When a fan module is pushed into its bay, this pin must find a 2.6 mm hole with a 0.5 mm chamfer and line the module up before its card edge reaches the socket. It is fixed for good in a 1.5 mm steel tab, through a 2.3 mm hole countersunk at 90° to 3.4 mm on the front; from that front face the card edge ends at 4.8 mm, and the pin must lead it by 3 mm or more. The module may arrive 0.9 mm off line and press 15 N across the pin's tip, and 100,000 pins are used a year.

A 9.5 mm long pin leads the card by 4.7 mm. Its body is 2.4 mm, 0.1 mm clear of the hole all round, and the last 2.5 mm taper to 1.4 mm. Against the chamfer's 3.6 mm mouth that catches an error of (3.6 − 1.4) / 2 = 1.1 mm. The full diameter still enters 2.2 mm ahead of the card.

The pin is cold headed from C10C, soft enough to rivet. A conical collar fills the countersink and lies flush, so the riveting force has a shoulder to work against. The 2.2 mm tail passes the tab and is set to a head 3.3 mm across and 0.8 mm high.

If the tail had to take all the bending, 15 N × 10.1 mm over its section modulus of 1.05 mm³ would give 144 MPa, which cold-worked low-carbon steel carries; the collar in its seat shares it. Zinc plating goes on before riveting.

The model, in CadQuery:

```python
"""Guide pin. Its collar's face lies on z = 0. Before riveting, the head's metal is a longer tail."""

import cadquery as cq

SHEET = 1.5
PIN_D = 2.4
PIN_L = 9.5
PIN_NOSE = 2.5
PIN_TIP = 1.4
TAIL_D = 2.2
RIVET_D = 3.3
RIVET_H = 0.8
PIN_COLLAR_D = 3.4
COLLAR_H = (PIN_COLLAR_D - TAIL_D) / 2
riveted = True

# Pin and collar
pin = (
    cq.Workplane("XZ")
    .polyline([
        (0, -COLLAR_H),
        (TAIL_D / 2, -COLLAR_H),
        (PIN_COLLAR_D / 2, 0),
        (PIN_D / 2, 0),
        (PIN_D / 2, PIN_L - PIN_NOSE),
        (PIN_TIP / 2, PIN_L),
        (0, PIN_L),
    ])
    .close()
    .revolve(360, (0, 0, 0), (0, 1, 0))
    .faces(">Z").edges().fillet(0.4)
)

# Tail, through the sheet
tail_l = SHEET + (0 if riveted else RIVET_H * (RIVET_D / TAIL_D) ** 2)
pin = pin.faces("<Z").workplane().circle(TAIL_D / 2).extrude(tail_l - COLLAR_H)

if riveted:
    pin = pin.faces("<Z").workplane().circle(RIVET_D / 2).extrude(RIVET_H)

result = pin
```
